- 40,000 a year: two per switch, stacked 8.3 mm apart, the rear one turned half a turn about the axis.
- Each holds a cam and one or two contact sets, 400 V, 6 kV impulse, dry.
- Datum: axis and front face; x right, y up.
- Cam: radius 8.6, 4.2 thick, rear hub 9.8 across.
- Followers 3.8 wide slide along x on both sides, and push bridges 14.8 long outward to x ±16.2. Spring seats close side openings 8 high.
- Fixed contacts: x ±11.6, y ±5.2.
- Terminal pads: 7.1 wide, screws at x 19 and -7.7, y ±13.8, depth 5.5. Their M3 screws, heads 5.6 across, lean outward 30 degrees and are turned from behind at 0.8 N m. Wires enter from above and below.
- Screwdrivers for the wafer in front pass through at x -19 and 7.7.
- Tie screws in 5.2 mm sleeves: y ±15.
- Room: 54 wide, 64 high.

Two poles, a cam and four slanted screws share a layer 8.3 mm deep, so most of this part is rooms with thin walls. Moulding forms them in one shot; PA6-GF30 V0 insulates and resists the arc.

- **Chambers:** 6.8 mm deep, over a 1.5 mm floor. A 10.0 mm hole carries the cam's hub.
- **Guides:** a groove 4.1 mm wide steers each follower. Its walls also stand between the two fixed contacts of a pole.
- **Pad seats:** at 0.8 N m a pad 7.1 mm wide pushes its walls with about 800 / 7.1 = 113 N, so each seat is walled.
- **Hoods:** the slanted screw heads reach past the back face. Hoods 4.3 mm deep cover them and nest in the piece behind.
- **Channels:** 6.3 mm wide, for the screwdriver. The half turn puts each one 11.3 mm from the nearest screw of this wafer, so neither blocks the other.
- **Slots:** 5.7 mm wide at the back, for the tie screws' sleeves.

The model, in FreeCAD:

```python
"""Wafer."""

import FreeCAD as App
import Part
from FreeCAD import Vector
from math import copysign, cos, radians, sin, tan

DRAFT = 0.5
PLAY, RUN = 0.1, 0.15  # play on each side of what sits, and of what runs
WALL, SKIN = 2, 0.8
HALF_W, HALF_H = 24, 22.5
PITCH = 8.3
REAR = 6.7
ROOM = 6.8  # depth of a wafer's chambers
SLOT_X, SLOT_Y = 2.8, 10
TERMINAL_X = INNER, OUTER = -7.7, 19
MOUTH_X = 4
MOUTH_DEPTH = 5.1
HOOD_X, HOOD_Y, HOOD = ((INNER - MOUTH_X - SKIN, -SLOT_X), (OUTER - MOUTH_X - SKIN, HALF_W)), 10.7, 4.3  # hoods over the screws nest in the piece behind
FLAP_X, FLAP, BARRIER = OUTER + MOUTH_X, 3.8, 2  # the wall beside the outer terminals laps over both seams, for 6.3 of creepage
CHANNEL_D = 6.3  # way of the screwdriver
WINDOW_Y, LIP_X, LIP = 4, 23.2, 1.5
NOTCH_X, NOTCH_Y, TONGUE, TONGUE_T = 22.2, (5.5, 8.7), 3, 0.9
CAM_ROOM_X, CHAMBER_X, CHAMBER_Y, POCKET_Y, POCKET_DEPTH, RAMP_Y = 9.1, 21.3, 7.6, (9.9, 16.8), 7.4, 15.3
STRIP, BEND_R = 1.2, 1
PAD_X, PAD_Y, PAD_Z, PAD_TILT = 4.9, 13.8, -5.5, 30
PAD_ROOT = -2.2
PAD_TOE = 3.2
PAD_END = 3.8
M3 = 3
WIRE_WAY = 2.7
TUNNEL = 6
CLAMP_T = 0.8
CLAMP_OPEN = 2.6
WING = 0.9
WING_TILT = 20
CLAMP_Z = BEND_R * (1 - cos(radians(WING_TILT))) + WING * sin(radians(WING_TILT))
CONTACT_X, LEG_Y, CRANK_Y, CRANK = 11, 3.2, 7.3, {INNER: 40, OUTER: 65}
TIP_Y = 5.2
TIP_H = 0.8
GAP, WEAR = 3, 0.5  # two gaps in series: 6 of air, for 6 kV
BRIDGE_X = CONTACT_X + STRIP / 2 + 2 * TIP_H + GAP
GUIDE_Y = 2
KEEL = 0.6
CUP_X = 18.5
SEAT_FLANGE_X = 20.3
SEAT_FLANGE_Y = 5.1
CAM_R = 8.6
CAM_BORE = 10
PAD = App.Placement(Vector(0, PAD_Y, PAD_Z), App.Rotation(Vector(1, 0, 0), PAD_TILT) * App.Rotation(Vector(0, 1, 0), 180))  # a terminal's clamping face, z along its screw
BEND_ENDS = [PAD.multVec(Vector(0, y, -STRIP - BEND_R)) for y in (PAD_ROOT, PAD_TOE)]
PAD_FLAT = PAD_X - STRIP / 2 - BEND_R


def block(x0, x1, y0, y1, z0, z1):
    """A block from z0 to z1, narrowing by the draft angle."""
    x0, x1 = sorted((x0, x1))
    inset = abs(z1 - z0) * tan(radians(DRAFT))
    low, high = (0, inset) if z1 > z0 else (inset, 0)
    wedge = Part.makeWedge(x0 + low, min(z0, z1), -y1 + low, -y1 + high, x0 + high,
                           x1 - low, max(z0, z1), -y0 - low, -y0 - high, x1 - high)
    return wedge.rotated(Vector(0, 0, 0), Vector(1, 0, 0), 90)


def pair(x0, x1, y0, y1, z0, z1):
    """A block and its twin below the axis."""
    return [block(x0, x1, y0, y1, z0, z1), block(x0, x1, -y1, -y0, z0, z1)]


def four(x0, x1, y0, y1, z0, z1):
    """A block in each quadrant."""
    return pair(x0, x1, y0, y1, z0, z1) + pair(-x0, -x1, y0, y1, z0, z1)


def across(x0, x1, y, z0, z1):
    """A block across the axis, on the left and on the right."""
    return [block(side * x0, side * x1, -y, y, z0, z1) for side in (1, -1)]


def mirrored(shape):
    """The twin below the axis."""
    return shape.mirror(Vector(0, 0, 0), Vector(0, 1, 0))


def crank(x, width, depth):
    """Drafted slots for the legs of the terminals at x, seen on edge."""
    leg, contact, angle, r = x - PAD_X, copysign(CONTACT_X, x), radians(CRANK[x]), BEND_R + STRIP / 2
    turn = copysign(1, leg - contact)
    tangent = r * tan(angle / 2)
    run = abs(leg - contact) / sin(angle) - 2 * tangent
    bend_end = CRANK_Y + 2 * tangent + abs(leg - contact) / tan(angle)
    top, floor = width / 2, width / 2 - depth * tan(radians(DRAFT))
    corners = [Vector(contact - top, LEG_Y, 0), Vector(contact + top, LEG_Y, 0),
               Vector(contact + floor, LEG_Y, -depth), Vector(contact - floor, LEG_Y, -depth)]
    section = Part.Face(Part.makePolygon(corners + corners[:1]))
    pieces = []
    for way, centre, axis in (
        (Vector(0, CRANK_Y - LEG_Y, 0), Vector(contact + turn * r, CRANK_Y, 0), Vector(0, 0, -turn)),
        (Vector(turn * run * sin(angle), run * cos(angle), 0), Vector(leg - turn * r, bend_end, 0), Vector(0, 0, turn)),
    ):
        pieces.append(section.extrude(way))
        section = section.translated(way)
        pieces.append(section.revolve(centre, axis, CRANK[x]))
        section = section.rotated(centre, axis, CRANK[x])
    pieces.append(section.extrude(Vector(0, BEND_ENDS[1].y - bend_end, 0)))
    band = pieces[0].multiFuse(pieces[1:]).removeSplitter()
    band = band.common(block(-HALF_W, HALF_W, TIP_Y, PAD_Y, 0, -depth))
    return [band, mirrored(band)]


def slanted(x0, x1, y0, y1, depth, profile):
    """A drafted block, cut to a side profile that is drawn on the terminal's pad, and its twin below the axis."""
    points = [PAD.multVec(Vector(0, y, z)) - Vector(HALF_W, 0, 0) for y, z in profile]
    outline = Part.Face(Part.makePolygon(points + points[:1]))
    shape = block(x0, x1, y0, y1, 0, -depth).common(outline.extrude(Vector(2 * HALF_W, 0, 0)))
    return [shape, mirrored(shape)]


def pads(x, z=0):
    return [App.Placement(Vector(x, 0, z), App.Rotation(Vector(0, 0, 1), turn)) * PAD for turn in (0, 180)]


def channel():
    """Way of a screwdriver, a slot that starts on the terminal's pad."""
    r, end = CHANNEL_D / 2, 2 * CHANNEL_D
    outline = Part.Wire([
        Part.Arc(Vector(-r, 0, 0), Vector(0, -r, 0), Vector(r, 0, 0)).toShape(),
        Part.LineSegment(Vector(r, 0, 0), Vector(r, end, 0)).toShape(),
        Part.Arc(Vector(r, end, 0), Vector(0, end + r, 0), Vector(-r, end, 0)).toShape(),
        Part.LineSegment(Vector(-r, end, 0), Vector(-r, 0, 0)).toShape(),
    ])
    return Part.Face(outline).extrude(Vector(0, 0, 4 * PITCH))


def nest(body, flap):
    """What takes the wafer in front: notches for its hoods, screwdriver channels, four tongues, and flaps over the seam."""
    body = body.cut(
        pair(0, -HOOD_X[0][0] + PLAY, HOOD_Y - PLAY, HALF_H + 1, 0, -HOOD - PLAY)
        + pair(-HALF_W - 1, -HOOD_X[1][0] + PLAY, HOOD_Y - PLAY, HALF_H + 1, 0, -HOOD - PLAY)
    ).removeSplitter()
    for x in TERMINAL_X:
        for pad in pads(-x, PITCH) + pads(x, 2 * PITCH):
            body = body.cut(channel().transformed(pad.toMatrix())).removeSplitter()
    # they locate and don't snap; the tie screws hold the stack
    body = body.fuse(four(NOTCH_X + PLAY, NOTCH_X + PLAY + TONGUE_T, NOTCH_Y[0] + PLAY, NOTCH_Y[1] - PLAY, 0, TONGUE)).removeSplitter()
    body = body.fuse(pair(FLAP_X, HALF_W, NOTCH_Y[1] - 2 * PLAY, HALF_H, 0, flap)).removeSplitter()
    return body.fuse(pair(OUTER - M3, HALF_W, NOTCH_Y[1] - 2 * PLAY, POCKET_Y[0], 0, BARRIER)).removeSplitter()


def back(body, z, notch, side):
    """What meets the wafer behind: room for its tongues and flaps, lips over its windows, and a ramp in each wire mouth."""
    body = body.cut(four(NOTCH_X, HALF_W + 1, *NOTCH_Y, *notch)).removeSplitter()
    body = body.cut(pair(side * (FLAP_X - PLAY), side * (HALF_W + 1), NOTCH_Y[1] - 3 * PLAY, HALF_H + 1, z, z + FLAP + 2 * PLAY)).removeSplitter()
    body = body.cut(pair(side * (OUTER - M3 - PLAY), side * (HALF_W + 1), NOTCH_Y[1] - 3 * PLAY, POCKET_Y[0] + PLAY, z, z + BARRIER + PLAY)).removeSplitter()
    body = body.fuse(across(LIP_X, HALF_W - PLAY, WINDOW_Y - PLAY, z, z - LIP)).removeSplitter()
    toe, behind = PAD_TOE + PLAY, -STRIP - PLAY
    ramp = [(0, behind), (toe, behind), (toe, 0), (HALF_H, 0), (0, -PITCH)]
    for x in TERMINAL_X:  # the ramp holds the pad down, shuts the room behind it and leads the wire onto it
        ramps = slanted(-PAD_END, PAD_END, RAMP_Y, HALF_H - WALL, ROOM, ramp)
        body = body.fuse([shape.translated(Vector(side * x, 0, z)) for shape in ramps]).removeSplitter()
    return body


def wafer_body():
    body = block(-2 * SLOT_X, 2 * SLOT_X, -SLOT_Y, SLOT_Y, 0, -PITCH)
    body = body.fuse(across(SLOT_X, HALF_W, HALF_H, 0, -PITCH)).removeSplitter()
    for span in HOOD_X:
        body = body.fuse(pair(*span, HOOD_Y, HALF_H, 0, -PITCH - HOOD)).removeSplitter()
    body = body.fuse(pair(FLAP_X, HALF_W, HOOD_Y, HALF_H, 0, -PITCH - REAR)).removeSplitter()
    return back(body, -PITCH, (-PITCH, TONGUE + PLAY - PITCH), -1)


def tunnels():
    """Slanted rooms of the screws' heads."""
    room = Part.makeBox(TUNNEL, TUNNEL, PITCH + HOOD, Vector(-TUNNEL / 2, -TUNNEL / 2, 0))
    return [room.transformed(pad.toMatrix()) for x in TERMINAL_X for pad in pads(x)]


slot, half, top = STRIP / 2 + PLAY, TUNNEL / 2, CLAMP_Z + CLAMP_T + CLAMP_OPEN
clamp_room = [(-half, -STRIP), (-half, top), (half, top), (half + 1, WIRE_WAY), (HALF_H, WIRE_WAY)]
wafer = nest(wafer_body(), FLAP)

# cam room and contact chambers; the follower's guides stand between line and load
guide_x, guide_y = BRIDGE_X - GAP - WEAR - 2 * PLAY, LEG_Y - PLAY
cam_room_r = CAM_R + 2 * RUN
rooms = [
    block(-CAM_R, CAM_R, -CHAMBER_Y, CHAMBER_Y, 0, -ROOM),
    Part.makeCone(cam_room_r - ROOM * tan(radians(DRAFT)), cam_room_r, ROOM, Vector(0, 0, -ROOM)),
]
rooms += pair(-CAM_ROOM_X, CAM_ROOM_X, guide_y, CHAMBER_Y, 0, -ROOM)
rooms += across(guide_x, CHAMBER_X, CHAMBER_Y, 0, -ROOM)
rooms += four(CONTACT_X - slot, CHAMBER_X, guide_y, CHAMBER_Y, 0, -ROOM)
rooms += across(guide_x, HALF_W + 1, WINDOW_Y, 0, -ROOM)
for room in rooms:
    wafer = wafer.cut(room)
wafer = wafer.removeSplitter()

# guides and floor groove of the followers
wafer = wafer.cut(block(-CUP_X, CUP_X, -GUIDE_Y - PLAY / 2, GUIDE_Y + PLAY / 2, 0, -ROOM - KEEL)).removeSplitter()

for x in TERMINAL_X:  # slot of the leg, seat of the pad, and walled room of clamp and wire
    wafer = wafer.cut(crank(x, 2 * slot, PLAY - BEND_ENDS[0].z)).removeSplitter()
    seat = [(-PITCH, 0), (PITCH, 0), (0, -HALF_H)]
    wafer = wafer.cut(slanted(x - PAD_X - slot, x + MOUTH_X, BEND_ENDS[0].y - 2 * PLAY, POCKET_Y[1], POCKET_DEPTH, seat)).removeSplitter()
    wafer = wafer.cut(slanted(x - PAD_FLAT + 0.4, x + MOUTH_X, *POCKET_Y, POCKET_DEPTH, seat)).removeSplitter()
    wafer = wafer.cut(slanted(x - MOUTH_X, x + MOUTH_X, POCKET_Y[0], HALF_H + 1, PITCH + HOOD, clamp_room)).removeSplitter()
    wafer = wafer.cut(pair(x - MOUTH_X, x + MOUTH_X, PAD_Y, HALF_H + 1, 0, -MOUTH_DEPTH)).removeSplitter()

# ridges that keep the spring seats in their windows
wafer = wafer.fuse(four(SEAT_FLANGE_X - 1, SEAT_FLANGE_X - RUN, ROOM / 2 + PLAY, SEAT_FLANGE_Y, -ROOM, 1.4 - ROOM)).removeSplitter()
wafer = wafer.cut(tunnels()).removeSplitter()
wafer = wafer.cut(Part.makeCylinder(CAM_BORE / 2, 4 * PITCH, Vector(0, 0, -2 * PITCH))).removeSplitter()

result = wafer
Part.show(result)
```
